Welding current leaves our turntable through a carbon brush that is pressed up against the table's underside. Design what holds and guides it. All heights are below that underside.

The brush is 50 mm wide, 25 mm thick and 50 mm long when new, and wears by 15 mm. Two 8 mm pigtails leave its outer face at 40 mm depth, 16 mm either side of the middle, and rise as it wears. The spring under it is 16 mm in diameter, sits 4 mm deep in the brush, and needs 38 mm between its seats on a new brush.

Behind is a flat insulating plate, 16 mm thick, from 17 to 147 mm. It can be drilled anywhere, but its own screws have 12 mm washers 65 mm either side of the middle.

The pigtails' lug and the return lead's lug share one M10 bolt here. The current is 400 A at 60 % duty. 300 a year; expect spatter and dust.

The brush must slide freely for 15 mm and stay upright while the table drags on it. I mill the holder from brass C360, which cuts fast, doesn't rust and gives the terminal a sound seat.

The guide is 50.3 by 25.3 mm, open at the back, where the insulating plate closes it. That makes it a plain pocket milled from one side. The block's top is 17 mm below the table, so a worn brush, 35 mm long, still has 18 mm of guidance.

Two windows 12 mm wide run up to the open top, so the pigtails can rise. The table leaves only 17 mm above the block, too little to lift out even a worn brush. To change it, undo the M10 bolt and the four M5 screws and take the block off the plate; the brush then slides out of the top with its pigtails attached.

The pocket's floor is 80 mm down, with a 4 mm deep seat for the spring. Below it 27 mm of solid brass takes the M10 thread, 18 mm deep. The block is 76 mm wide and fits between the plate's washers. Four M5 screws run through its corners.

The part in CadQuery (millimetres):

```python
"""Brush holder.

Heights in the constants count up from a level 120 mm below the table's underside.
That level is y = 0, and y points down; z = 0 is the face of the insulating plate.
"""

import cadquery as cq

PITCH = {3: 0.5, 4: 0.7, 5: 0.8, 6: 1, 8: 1.25, 10: 1.5, 12: 1.75}
TAP_DRILL = {4: 3.3, 5: 4.2, 6: 5, 8: 6.8, 10: 8.5, 12: 10.2}
CLEAR = {3: 3.4, 4: 4.5, 5: 5.5, 6: 6.6, 8: 9, 10: 11, 12: 13.5}
BRUSH_WIDTH = 50
BRUSH_T = 25
HOLDER_WIDTH, HOLDER_T, HOLDER_BOTTOM, HOLDER_TOP, HOLDER_FLOOR = 76, 31, 13, 103, 40
HOLDER_SCREWS = [(side * 31.5, z) for side in (-1, 1) for z in (22, 90)]
TERMINAL_Z, WINDOW_X, WINDOW_Z, WINDOW_WIDTH = 24, 16, 78, 12  # two windows, open to the holder's mouth, in which the pigtails rise with the brush
SPRING_D = 16
SPRING_SEAT = 4


def bore(plane, origin, d, depth):
    return cq.Workplane(plane, origin=origin).circle(d / 2).extrude(-depth)


def tapped(plane, origin, d, depth):
    """A blind thread, drilled three pitches deeper."""
    return bore(plane, origin, d, depth).union(
        bore(plane, origin, TAP_DRILL[d], depth + 3 * PITCH[d])
    )


def on_rear_wall(points):
    return [(x, -z) for x, z in points]


WAY_WIDTH, WAY_DEPTH, WAY_CORNER, TERMINAL_THREAD = BRUSH_WIDTH + 0.3, BRUSH_T + 0.3, 7, 18

mouth = cq.Workplane("XY", origin=(0, -HOLDER_TOP, 0))

way = (
    mouth.box(WAY_WIDTH, HOLDER_TOP - HOLDER_FLOOR, WAY_DEPTH, centered=(True, False, False))
    .edges("|Z and >Y")
    .fillet(WAY_CORNER)
)
windows = (
    cq.Workplane("XY")
    .pushPoints([(side * WINDOW_X, -HOLDER_TOP) for side in (-1, 1)])
    .slot2D(2 * (HOLDER_TOP - WINDOW_Z) + WINDOW_WIDTH, WINDOW_WIDTH, 90)
    .extrude(HOLDER_T)
)
screws = (
    cq.Workplane("XY")
    .pushPoints(on_rear_wall(HOLDER_SCREWS))
    .circle(CLEAR[5] / 2)
    .extrude(HOLDER_T)
)

holder = (
    mouth.box(HOLDER_WIDTH, HOLDER_TOP - HOLDER_BOTTOM, HOLDER_T, centered=(True, False, False))
    .cut(way)
    .cut(windows)
    .cut(screws)
    .cut(tapped("XY", (0, -TERMINAL_Z, HOLDER_T), 10, TERMINAL_THREAD))
    .cut(bore("XZ", (0, -HOLDER_FLOOR, WAY_DEPTH / 2), SPRING_D + 1, SPRING_SEAT))
)

result = holder
```
